- Carries two propeller blades on a drone motor.
- Datum: the motor's flat face, 46 mm across; z runs toward the blades.
- A 17.96 mm spigot, 1.5 mm high, centres the hub. Four M4 threads lie at 38 × 13 mm.
- The shaft's nut and 16 mm washer stand on the spigot; the shaft ends at z = 14.5.
- Blade roots: 26 mm wide, 4.4 mm thick, starting 10.7 mm from the axis. Steel bushes of the same height surround the screws.
- A flat clamp plate, 60 × 26 mm, closes over both roots; its screws must not squeeze the nylon.
- At the motor's rim, 53 mm from the axis and 4 mm below the datum, each blade dips up to 8 mm below its root's mid-plane.
- At 3,600 rpm each blade pulls about 1.6 kN; thrust is 140 N.
- Outdoors; 400 a year.

Two blades pull outward with 1.6 kN each, and the clamp has to hold them without crushing their roots. I mill the hub from 7075-T6 bar in two set-ups; every face is reached from above or below.

A central tower, 21 × 26 mm, rises 4.4 mm between the roots, exactly their height. The clamp lies on it and on the steel bushes, so the preload stays in metal. Each root starts 0.2 mm from the tower.

The blade seat is at z = 10.8, which puts the root's mid-plane at 13 mm. The dipping edge then passes 13 + 4 − 8 = 9 mm over the motor's rim.

The foot is 46 mm long, like the motor's face. Above 5.5 mm the hub widens to 60 mm, to support the roots as far out as the clamp does. An 18 mm bore fits the spigot and clears nut and washer.

The model, in CadQuery:

```python
"""Prop hub. The clamp lies on its tower and on the blades' bushes, metal on metal.

Here the motor's flat face, the brief's datum, is at z = 53.5."""

import cadquery as cq

CLEAR = {2.5: 2.9, 3: 3.4, 4: 4.5, 5: 5.5}
BOSS_TOP = 53.5
SPIGOT_D = 18
BLADE_Z, ROOT_T, ROOT_W, ROOT_X = 66.5, 4.4, 26, (10.7, 32)  # a moulded root is no thicker
HUB_L = 60
HUB_STEP = 59
HUB_SCREW = (19, 6.5)


def corners(x, y):
    return [(x, y), (-x, y), (-x, -y), (x, -y)]


def level(z):
    return cq.Workplane("XY", origin=(0, 0, z))


HUB_SCREWS = corners(*HUB_SCREW)
ROOT_Z = (BLADE_Z - ROOT_T / 2, BLADE_Z + ROOT_T / 2)
HUB_FOOT_L, HUB_R = 46, 5
TOWER_X, TOWER_TOP = ROOT_X[0] - 0.2, ROOT_Z[1]


def hub_slab(z, length, height):
    return level(z).rect(length, ROOT_W).extrude(height).edges("|Z").fillet(HUB_R)


hub = (
    hub_slab(BOSS_TOP, HUB_FOOT_L, HUB_STEP - BOSS_TOP)
    .union(hub_slab(HUB_STEP, HUB_L, ROOT_Z[0] - HUB_STEP))
    .union(level(ROOT_Z[0]).rect(2 * TOWER_X, ROOT_W).extrude(TOWER_TOP - ROOT_Z[0]))
    .cut(level(BOSS_TOP).circle(SPIGOT_D / 2).extrude(TOWER_TOP - BOSS_TOP))
    .cut(level(BOSS_TOP).pushPoints(HUB_SCREWS).circle(CLEAR[4] / 2).extrude(20))
)

result = hub
```
